A rotary union feeds water into a spinning hollow shaft. You design its turning half; 200 a year.

Distances run from the rear of a copper sealing ring, 27 x 22.2 x 1.5 mm, that lies on the shaft's end.

- Shaft: thread M22 x 1.5, 29 mm deep. A 27 mm spanner holds it while the union is screwed in or out.
- Still body: starts at 16 mm. It runs on two 6005 bearings, 25 x 47 x 12, at 21.75 to 45.75 mm.
- Seal seat: a ceramic ring, 17 mm outside, 13 mm inside, 7 mm thick. Its running face is at 53 mm; a carbon ring presses on it with 30 N. It needs sealing and driving, without hard clamping.
- Standing tube, 8 mm, on the axis: its 12.3 mm guide must draw out through your part. Water returns round the tube.

Speed is up to 1,500 rpm and water pressure up to 6 bar. Pressure on a 17.1 mm circle and the spring push the body off rearward.

Everything here lies on one axis, so the part is turned from 30 mm hexagon bar. 304 stands the water.

The hexagon gives the spanner its grip, and its end face covers the whole copper ring. It is 15 mm long and stops 1 mm short of the still body.

The two bearings press onto a 25.01 mm seat between a 29 mm shoulder and a circlip. The circlip keeps the body on: 0.6 N/mm² x 230 mm² + 30 N = 168 N pull at it.

The ceramic seat drops into a 17.1 mm recess, 5 mm deep, and stands 2 mm proud, so the carbon touches only ceramic. An O-ring 17 x 1.5 in a 19.5 mm groove holds it. Squeezed by a sixth, it both seals the seat and turns it, and no screw or press fit can crack it.

A 13 mm bore runs right through. It passes the tube's guide with 0.35 mm all round. In the stud's relief, 19.7 mm outside, it leaves a wall of 3.35 mm.

The part in CadQuery (millimetres):

```python
"""Union rotor."""

from math import cos, dist, radians, tan
import cadquery as cq

TAIL_THREAD = (22, 1.5)
TAIL_END = 299
WASHER_T, ROTOR_AF, ROTOR_HEX, ROTOR_STUD = 1.5, 30, 15, 27.5
UNION_Z = 316.5
UNION_BEARING_BORE = 25
UNION_BEARING_W = 12
CLIP_Z = 4
CLIP_T = 1.75
ROTOR_CLIP_T, ROTOR_GROOVE_D = 1.2, 23.9  # DIN 471
UNION_BEARING_Z = (CLIP_Z + CLIP_T, CLIP_Z + CLIP_T + UNION_BEARING_W)
DRAIN_START = UNION_BEARING_Z[1] + UNION_BEARING_W
GUIDE_BORE = 17.1
GLAND_D = 19.5
GLAND_W = 2
FACE_Z = 37
FACE_BORE = 13
FACE_T = 7
FACE_PROUD = 2
SEAT_GLAND_Z = 32.7
UNION_ROTOR_Z = TAIL_END + WASHER_T


def corners(profile):
    """The profile's points, with its chamfers cut."""
    points = []
    for k, (d, z, *cut) in enumerate(profile):
        if not cut:
            points.append((d, z))
            continue
        for d1, z1, *_ in (profile[k - 1], profile[(k + 1) % len(profile)]):
            share = cut[0] / dist((d / 2, z), (d1 / 2, z1))
            points.append((d + (d1 - d) * share, z + (z1 - z) * share))
    return points


def turned(profile):
    points = [(d / 2, z) for d, z in corners(profile)]
    return cq.Workplane("XZ").polyline(points).close().revolve(360, (0, 0, 0), (0, 1, 0))


def band(outside, bore, start, end):
    return [(bore, start), (outside, start), (outside, end), (bore, end)]


def hexagon(piece, across_flats):
    """Trims the piece to its hexagon bar."""
    bar = cq.Workplane("XY").polygon(6, across_flats / cos(radians(30))).extrude(100, both=True)
    return piece.intersect(bar)


def hex_rows(across_flats, start, end):
    """Profile of a hexagon's blank, chamfered at 30 degrees."""
    inner, outer = across_flats - 0.4, 1.2 * across_flats
    rise = (outer - inner) / 2 * tan(radians(30))
    return [(inner, start), (outer, start + rise), (outer, end - rise), (inner, end)]


MOUTH = UNION_Z - UNION_ROTOR_Z  # the body's mouth, from the rotor's sealing shoulder
ROTOR_END, SEAT_FLOOR = MOUTH + FACE_Z - FACE_PROUD, MOUTH + FACE_Z - FACE_T
UNION_ROTOR = [(FACE_BORE, -ROTOR_STUD), (TAIL_THREAD[0], -ROTOR_STUD, 1.2), (TAIL_THREAD[0], 0), *hex_rows(ROTOR_AF, 0, ROTOR_HEX),
               (29, ROTOR_HEX), (29, MOUTH + UNION_BEARING_Z[0]), (UNION_BEARING_BORE + 0.01, MOUTH + UNION_BEARING_Z[0]),
               (UNION_BEARING_BORE + 0.01, ROTOR_END, 0.8), (GUIDE_BORE, ROTOR_END, 0.3), (GUIDE_BORE, SEAT_FLOOR), (FACE_BORE, SEAT_FLOOR)]
SEAT_GLAND = (MOUTH + SEAT_GLAND_Z - GLAND_W / 2, MOUTH + SEAT_GLAND_Z + GLAND_W / 2)  # its O-ring seals and drives the seat
ROTOR_GROOVES = [(19.7, -WASHER_T - 2.5, -WASHER_T), (ROTOR_GROOVE_D, MOUTH + DRAIN_START, MOUTH + DRAIN_START + ROTOR_CLIP_T + 0.1)]

rotor = hexagon(turned(UNION_ROTOR), ROTOR_AF)
for root, start, end in ROTOR_GROOVES:
    rotor = rotor.cut(turned(band(ROTOR_AF, root, start, end)))
rotor = rotor.cut(turned(band(GLAND_D, 0, *SEAT_GLAND)))

result = rotor
```
